A control cabinet has two doors side by side; this one carries the fan and the main switch's handle. We make 12 a year.

Measure from the hinge-side edge and the lower edge. The hinges are on the left, seen from outside. The opening behind is 570 x 1,576 mm, and the door may take up to 692 mm of width. A foam seal round it, 10 mm thick, should be pressed to about 7.4 mm. Two hinge pins, welded into the door, turn on an axis 28.9 mm in front of the frame and 6.5 mm from the edge. The door swings 94 degrees.

Two quarter-turn locks for 22.3 mm holes sit 612.5 mm along, 333 and 1,333 mm up. The fan, 330 x 200 mm with screws on 318 x 188 mm, is centred at 435 along, 1,487 up. The switch handle is at 355 along, 605 up. It has a 30 mm boss and screws 68 mm above and below. Fan and handle weigh under 2 kg.

A flat sheet of this height would bow between its two locks and leave the seal open. The door is therefore a pan of 2 mm DC01 with all four edges turned in.

It measures 685 x 1,666 mm, so it overlaps the opening on every side and presses on the seal with its rim. The rim is 28 mm deep. With 7.4 mm of seal, the face then stands 35.4 mm in front of the frame, which puts the hinge axis 6.5 mm inside the corner, where the pins are welded.

Relieved corners let the four bends close. Left open, each relief would be a hole about 6 mm square in the face, inside the line of the seal, where dust would get into the cabinet. So all four corners are welded shut, with the slits in the rim, and ground flush before painting. The fan's opening is 290 x 160 mm, 20 mm smaller all round than its frame. The handle's boss gets a 32 mm hole. Fan and handle are held by sheet screws in 3.8 mm holes, enough for 2 kg. The sheet itself weighs about 19 kg, so two hinges suffice.

CAD program (CadQuery, mm):

```python
"""Front door, seen from inside: the origin is the middle of its outer face, y is up, z points into the cabinet, and the hinges are at +x.

FAN_AT and HANDLE_AT are places in the whole machine, as are CAB_Y and DOOR_Z; the last lines turn them into places on the door.
"""

import cadquery as cq


def grid(xs, ys):
    return [(x, y) for x in xs for y in ys]


def pair(half, middle=0):
    return (middle - half, middle + half)


PILOT = 3.8
SHEET = 2
CAB_Y = 170
CAB_D = 1384
CAB_MID = CAB_Y + CAB_D / 2
DOOR, DOOR_Z, DOOR_Y = (685, 1666, 28), 1088, 344.5
DOOR_LOCKS = grid((270,), pair(500))
FAN, FAN_AT, HANDLE_AT = (330, 200, 14), (610, 1742), (530, 860)
BUTTON_HOLE = 22.3


def holes(d, spots):
    return cq.Workplane("XY").pushPoints(spots).circle(d / 2).extrude(SHEET)


def shifted(spots, dx, dy):
    return [(x + dx, y + dy) for x, y in spots]


def window(w, h, r, spot):
    return (
        cq.Workplane("XY")
        .center(*spot)
        .rect(w, h)
        .extrude(SHEET)
        .edges("|Z")
        .fillet(r)
    )


def pan(w, h, depth, t=SHEET):
    """A sheet with four sides bent up; the inside radius is t."""
    inside = (
        cq.Workplane("XY", origin=(0, 0, t))
        .rect(w - 2 * t, h - 2 * t)
        .extrude(depth - t)
        .faces("<Z")
        .edges()
        .fillet(t)
    )
    return (
        cq.Workplane("XY")
        .rect(w, h)
        .extrude(depth)
        .faces("<Z")
        .edges()
        .fillet(2 * t)
        .cut(inside)
    )


def corner_welds(w, h, t=SHEET):
    """They fill the inside of a pan's corners, up to the top of its bends."""
    return (
        cq.Workplane("XY", origin=(0, 0, t))
        .rect(w - 3.5 * t, h - 3.5 * t, forConstruction=True)
        .vertices()
        .rect(2.5 * t, 2.5 * t)
        .extrude(t)
    )


def ears(h):
    """The two fixing holes of a bought unit that is h high."""
    return grid((0,), pair(h / 2 + 8))


def corners(size):
    """The four fixing holes of a panel."""
    return grid(pair(size[0] / 2 - 6), pair(size[1] / 2 - 6))


fan, handle = [(CAB_MID - DOOR_Y - y, z - DOOR_Z) for y, z in (FAN_AT, HANDLE_AT)]

door = (
    pan(*DOOR)
    .union(corner_welds(DOOR[0], DOOR[1]))
    .cut(holes(BUTTON_HOLE, [(-x, z) for x, z in DOOR_LOCKS]))
    .cut(window(FAN[0] - 40, FAN[1] - 40, 5, fan))
    .cut(holes(PILOT, [*shifted(corners(FAN), *fan), *shifted(ears(120), *handle)]))
    .cut(holes(32, [handle]))
)

result = door
```
